A battery slides in and plugs itself into this socket, unseen, at up to 436 V DC and 18 A. Datum: the front face of a 2 mm steel wall, midway between the poles.

- Wall openings, running into each other: 66 × 17 and 71 × 11, both centred; 26 × 15, centred 3.6 lower.
- The battery's two noses, at ±21, are 16 × 9 at the root and taper to 15.4 × 8.4 at the end, which has a 1 mm chamfer all round. They reach 25.5 behind the datum and may arrive 1 off in any direction. The battery's case stops 6 ahead of the wall.
- Each pole has a blade 9.5 × 1.2, with a shank 11 wide. Its tail ends 45 behind the datum in an insulated receptacle.
- A latched signal housing, 19 × 9 with an arm 5 wide above, clicks in from behind, 3.6 below centre.
- No test finger may touch a blade.
- Seating and drawing: under 200 N. 32,000 a year.

Live parts, a snap fit and 32,000 a year point to moulded, flame-retardant PA6.

The body is 64 × 15 in an opening of 66 × 17, so it floats 1 mm each way. A flange of 68 × 28 takes the push in front of the wall. Two sprung wings catch behind it and take the pull; 0.3 mm of play keeps the socket free to move.

Each nose gets a pocket of 16.5 × 9.5 with a funnel of 19.5 × 12.5 at its mouth. The pocket is 30 deep, so the nose ends 2 short of its floor. Blades pass through slots in that floor and start 15 behind the mouth, too deep for a finger in a gap 9.5 high. Shrouds 15 long surround the tails.

Between the poles runs a tunnel for the signal housing, with a step that holds its latch. Outer faces and pockets are drafted for the mould.

The part in CadQuery (millimetres):

```python
"""Bay socket."""

import math
import cadquery as cq

FRAME_T = 2
PLAY = 0.1
BARB = 0.6
SPLIT = 82
CASE_T = 2.5
DRAFT = 1
RIB_DRAFT = 0.5
FLOOR_R = 1
ROOT_R = 0.6
MOULD_PLAY = 0.2
BOARD_T = 1.6
TONGUE_W = 15
POLE_X, POLE_Z = 21, SPLIT + 2.8
TONGUE_Z = SPLIT - BOARD_T / 2 - POLE_Z
PLUG_R = 2
NOSE_W = 16
NOSE_H = 9
SOCKET_W, SOCKET_H, SOCKET_L, SOCKET_FLOOR = 64, 15, 30.5, 3
SOCKET_FLANGE = (68, 28)
NOSE_PLAY, FUNNEL, FUNNEL_DEEP, FUNNEL_ANGLE = 0.5, 3.5, 2, 40
SIGNAL_W, SIGNAL_H, SIGNAL_SEAT, SIGNAL_DRAFT = 24, 13, 12, 0.6
SIGNAL_GAP, SIGNAL_HOOD = 0.3, (10, 10)  # round the signal socket at the tunnel's mouth; over its latch, wide and high
HOUSING_WALL = 2
LATCH_ARM = (5, 1)
LATCH_ARM_GAP = 1.5
WING_H = 9
WING_T = 1.4
WING_L = 21.5
WING_TIP = FRAME_T + 0.3
WING_OUT, WING_ROOT, WING_GAP = 5.6, 1.9, 1  # from the socket's side
WING_GROOVE = (0.7, 0.6, 0.3)  # in that side: at the flange, the wing's tip and its root
SHUT_DRAFT = 3  # where steel shuts on steel
BLADE_T = 1.2
BLADE_SHANK = 11
SHROUD, SHROUD_L = (16, 9), 15  # round the insulated receptacle on a blade's tail
EDGE_H = 9
SHUT_LEAN = math.tan(math.radians(SHUT_DRAFT))


def at_y(y):
    """Workplane with x across and z up; it extrudes to the front."""
    return cq.Workplane("XZ", origin=(0, y, 0))


def grown(size, rim):
    return [side + 2 * rim for side in size]


def pads(y, w, h, spots=((0, 0),), r=0):
    plane = at_y(y).pushPoints(spots)
    return plane.rect(w - 2 * r, h - 2 * r).offset2D(r) if r else plane.rect(w, h)


def wing_section(y, inner, outer):
    """A slice through the socket's right wing, or through the gap under it."""
    return pads(y, outer - inner, WING_H - 2 * y * SHUT_LEAN, [((SOCKET_W + inner + outer) / 2, 0)]).val()


def wing_loft(*sections):
    return cq.Workplane(obj=cq.Solid.makeLoft(list(sections), True))


def wing_gaps():
    mouth, middle, root = WING_GROOVE
    return (
        wing_loft(wing_section(-CASE_T, -mouth, WING_OUT + root), wing_section(WING_TIP, -middle, WING_OUT))
        .union(wing_loft(wing_section(WING_TIP, -middle, WING_OUT - WING_T), wing_section(WING_L - CASE_T, -root, WING_GAP)))
        .mirror("YZ", union=True)
    )


front, poles, signal = -CASE_T, [(-POLE_X, 0), (POLE_X, 0)], [(0, TONGUE_Z)]
housing, (arm_w, arm_t) = (TONGUE_W + 2 * HOUSING_WALL, EDGE_H), LATCH_ARM
latch, over = (arm_w, 2 * (LATCH_ARM_GAP + arm_t)), [(0, TONGUE_Z + EDGE_H / 2)]
hood = [(0, TONGUE_Z + SIGNAL_HOOD[1] / 2)]

wings = wing_loft(
    wing_section(WING_TIP, -WING_GAP, WING_OUT), wing_section(WING_L, -WING_GAP, WING_ROOT)
).mirror("YZ", union=True)

part = (
    pads(front, *SOCKET_FLANGE, r=PLUG_R).extrude(-CASE_T, taper=DRAFT)
    .union(pads(0, SOCKET_W - 2 * POLE_X, SOCKET_H, poles, PLUG_R).extrude(-SOCKET_L - SHROUD_L, taper=DRAFT))
    .cut(pads(SOCKET_L + SHROUD_L, *SHROUD, poles, FLOOR_R).extrude(SHROUD_L, taper=DRAFT))
    .union(pads(0, SIGNAL_W, SIGNAL_H, signal, FLOOR_R).extrude(-SIGNAL_SEAT - CASE_T, taper=DRAFT))
    .union(pads(0, *SIGNAL_HOOD, hood, FLOOR_R).extrude(-SIGNAL_SEAT - CASE_T, taper=DRAFT))
    .union(wings)
    .cut(wing_gaps())
)

# A pocket with a funnel for each nose of the plug, and a slot for its blade
pockets = (
    pads(front, NOSE_W + NOSE_PLAY, NOSE_H + NOSE_PLAY, poles)
    .extrude(SOCKET_FLOOR - SOCKET_L - CASE_T, taper=RIB_DRAFT)
    .faces(">Y").edges().fillet(ROOT_R)
)
part = (
    part.cut(pockets)
    .cut(pads(front, NOSE_W + FUNNEL, NOSE_H + FUNNEL, poles).extrude(-FUNNEL_DEEP, taper=FUNNEL_ANGLE))
    .cut(pads(SOCKET_L, BLADE_SHANK + MOULD_PLAY, BLADE_T + PLAY, poles).extrude(SOCKET_FLOOR, both=True))
)

# The signal socket's tunnel; the groove over it keys the latch, whose barb catches at the step
part = (
    part.cut(pads(front, *grown(housing, SIGNAL_GAP), signal).extrude(-SIGNAL_SEAT - CASE_T, taper=SIGNAL_DRAFT))
    .cut(pads(front, *grown(latch, SIGNAL_GAP + BARB), over).extrude(-SIGNAL_SEAT - CASE_T, taper=SIGNAL_DRAFT))
    .cut(pads(0, *grown(housing, PLAY), signal).extrude(SOCKET_L, both=True))
    .cut(pads(0, *grown(latch, PLAY), over).extrude(SOCKET_L, both=True))
)

result = part
```
